- Body of a tilting light bar on a small inspection drone. It holds the LED board and carries off its heat, 3 W at most.
- Datum: tilt axis, at the bar's mid-length.
- LED board: 51.2 × 10.2 × 1 mm, corners rounded to 1.5 mm, lamps 0.7 mm high on its front. A 4 × 2.9 mm socket on its back, 4.25 mm deep, 12.4 to one side of the middle, is plugged from behind.
- Hangers: inner faces 57.4 apart, M2 screws on the axis. At each end a 1 mm nut and a rubber washer squeezed to 0.7 mm go between hanger and bar.
- Fixed stops overlap each end by 2.5 mm. Their flat faces stand 3.7 behind the axis, reaching from 2.4 above to 2.2 below it. They must end the swing at 30° each way.
- Knocks against walls, dust, -10 to 40 °C.
- 500 a year.

Heat rules out plastic. I mill the bar from 6061-T6 and anodise it black, which helps it radiate. With 22 cm² of surface and about 20 W/m²K (12 by convection, 8 by radiation), 3 W would raise it some 68 K in still air, so full power needs the rotors' draught.

The hangers, nuts and washers leave 54 mm for the length. The front pocket is 2.4 mm deep: board and lamps take 1.7 mm, so the rim protects the lamps. A 9 × 6 mm slot through the back clears the socket.

The stops place the axis. With the back 2.1 mm behind it and the top edge 3.8 mm above, the edge meets the stop at 30° up (2.1 cos 30° + 3.8 sin 30° = 3.7 mm), and the back meets the stop's lower edge at 30° down.

The M2 threads are 5 mm deep in the ends, in the solid metal behind the pocket, with 1 mm left to its floor.

CAD program (FreeCAD, mm):

```python
"""Light housing. Back on z = 0, shining toward +z, y up.

The origin is the middle of the bar's back; the tilt axis runs along x at y = 2.5, z = 2.1."""

import FreeCAD as App
import Part
from FreeCAD import Vector

M2 = 2
M2_PILOT = 1.6
LIGHT_L, LIGHT_H, LIGHT_T = 54, 12.6, 6.5
PIVOT_UP, PIVOT_BACK = 2.5, 2.1  # above the bar's middle; from its back
PIVOT_DEPTH, PIVOT_DRILL = 5, 6.5  # tapped and drilled length
LIGHT_POCKET, LIGHT_POCKET_R, LIGHT_POCKET_DEPTH, LIGHT_CHAMFER, LIGHT_CORNER = (51.6, 10.6), 1.6, 2.4, 0.3, 0.6
LED_PITCH = 5.8
LED_FIRST = -22.4
LEAD_X, LEAD_SLOT = LED_FIRST + 6 * LED_PITCH, (9, 6)  # the lead is plugged in through the back

housing = Part.makeBox(LIGHT_L, LIGHT_H, LIGHT_T, Vector(-LIGHT_L / 2, -LIGHT_H / 2, 0))
upright = [e for e in housing.Edges if abs(e.CenterOfMass.z - LIGHT_T / 2) < 1e-4]
housing = housing.makeChamfer(LIGHT_CORNER, upright)
front = [e for e in housing.Edges if abs(e.CenterOfMass.z - LIGHT_T) < 1e-4]
housing = housing.makeChamfer(LIGHT_CHAMFER, front)

pocket_l, pocket_h = LIGHT_POCKET
pocket = Part.makeBox(pocket_l, pocket_h, LIGHT_POCKET_DEPTH,
                      Vector(-pocket_l / 2, -pocket_h / 2, LIGHT_T - LIGHT_POCKET_DEPTH))
corners = [e for e in pocket.Edges if abs(e.CenterOfMass.z - (LIGHT_T - LIGHT_POCKET_DEPTH / 2)) < 1e-4]
housing = housing.cut(pocket.makeFillet(LIGHT_POCKET_R, corners))

slot_l, slot_h = LEAD_SLOT
r = slot_h / 2
x1, x2 = LEAD_X - slot_l / 2 + r, LEAD_X + slot_l / 2 - r
slot = Part.Wire([
    Part.LineSegment(Vector(x1, -r, 0), Vector(x2, -r, 0)).toShape(),
    Part.Arc(Vector(x2, -r, 0), Vector(x2 + r, 0, 0), Vector(x2, r, 0)).toShape(),
    Part.LineSegment(Vector(x2, r, 0), Vector(x1, r, 0)).toShape(),
    Part.Arc(Vector(x1, r, 0), Vector(x1 - r, 0, 0), Vector(x1, -r, 0)).toShape(),
])
housing = housing.cut(Part.Face(slot).extrude(Vector(0, 0, LIGHT_T)))

for side in (1, -1):
    end = Vector(side * LIGHT_L / 2, PIVOT_UP, PIVOT_BACK)
    inward = Vector(-side, 0, 0)
    housing = housing.cut(Part.makeCylinder(M2 / 2, PIVOT_DEPTH, end, inward))
    housing = housing.cut(Part.makeCylinder(M2_PILOT / 2, PIVOT_DRILL, end, inward))

result = housing
Part.show(result)
```
